Each gripping head of a clay-block loader hangs from a flat carrier, which this is. The datum is the head's turning axis.

Above, four bearing blocks meet it at x ±160, y ±186.9, each with four M8 screws on a 40 mm square; their faces must lie in one plane. Also above, a turn actuator is centred by a spigot 70 in diameter and 3 high, with four M10 screws at x ±35, y ±75. Below hangs a slewing ring, 250 in outside diameter, with six M10 screws on a 220 circle from above. Actuator and ring must share one axis, since a square shaft joins them. Brackets for the turn's stops, and on some for a push rod, are welded on first. Head and clay weigh up to 390 kg. We build 18 a year.

Welding the brackets will warp any plate, so the accurate faces are cut afterwards. The blank is 12.7 mm S235, 400 x 450 with 15 mm corner radii, laser-cut with its screw holes.

On top, two strips 73 mm wide are milled 1 mm deep along the edges, so the four blocks sit in one plane and the rest stays rough. From below, one clamping cuts both the 250.08 mm recess, 2 deep, for the ring and the 70.08 mm bore for the actuator. That puts them on one axis.

The actuator's four holes are tapped M10, because the ring lies beneath them. The others are clearance holes, sixteen of 9 mm and six of 11. Half the load, 1.9 kN, acts 77 mm from the blocks: 147 N m on a section 400 x 10.7 is about 20 N/mm².

CAD program (CadQuery, mm):

```python
"""Saddle. Milled after welding: two strips for the blocks on top; the ring's recess and the actuator's bore from below, in one clamping."""

import cadquery as cq

T13 = 12.7
SKIM, PILOT_DEEP = 1, 2  # milled after welding: off a seat, and into the recess that centres a slewing ring
CLEAR = {5: 5.5, 6: 6.6, 8: 9, 10: 11, 12: 13.5, 16: 17.5, 20: 22, 24: 26}  # ISO 273
FRAME_BEAM = (76.2, 101.6)
FRAME_WIDTH = 450
FRAME_Y = (FRAME_WIDTH - FRAME_BEAM[0]) / 2
GUIDE_RAIL = dict(length=760, width=28, height=26, waist=20.5, pitch=80, total=45, gap=6, block=60, steel=70, caps=97.4, holes=40)  # size 30
BLOCK_X = 160
SADDLE = (400, 450)
SADDLE_STRIP = 73
RING = dict(outer=250, inner=120, track=185, height=40, step=5, outer_pcd=220, inner_pcd=150, screws=6, sunk=15)
ACTUATOR_BOLTS = (70, 150)
SPIGOT = (70, 3)
PILOT_PLAY = 0.08
BOTH = (-1, 1)


def grid(dx, dy, x=0, y=0):
    return [(x + i * dx / 2, y + j * dy / 2) for i in BOTH for j in BOTH]


BLOCK_HOLES = grid(GUIDE_RAIL["holes"], GUIDE_RAIL["holes"])
SADDLE_HOLES = [(x + i, y + j) for x, y in grid(2 * BLOCK_X, 2 * FRAME_Y) for i, j in BLOCK_HOLES]
OUTER_PILOT = (RING["outer"] + PILOT_PLAY, RING["track"] - 1)


def saddle_plate(bore):
    return (
        cq.Workplane("XY")
        .box(*SADDLE, T13, centered=(True, True, False))
        .edges("|Z")
        .fillet(15)
        .faces(">Z")
        .workplane(origin=(0, 0, 0))
        .hole(bore)
        .pushPoints(SADDLE_HOLES)
        .hole(CLEAR[8])
        .polarArray(RING["outer_pcd"] / 2, 30, 360, RING["screws"])
        .hole(CLEAR[10])
        .pushPoints(grid(*ACTUATOR_BOLTS))
        .hole(10)
    )


strips = (
    cq.Workplane("XY", origin=(0, 0, T13))
    .pushPoints([(0, side * (SADDLE[1] - SADDLE_STRIP) / 2) for side in BOTH])
    .box(SADDLE[0], SADDLE_STRIP, 2 * SKIM)
)
recess = (
    cq.Workplane("XY")
    .circle(OUTER_PILOT[0] / 2)
    .circle(OUTER_PILOT[1] / 2)
    .extrude(PILOT_DEEP)
)

result = saddle_plate(SPIGOT[0] + PILOT_PLAY).cut(strips).cut(recess)
```
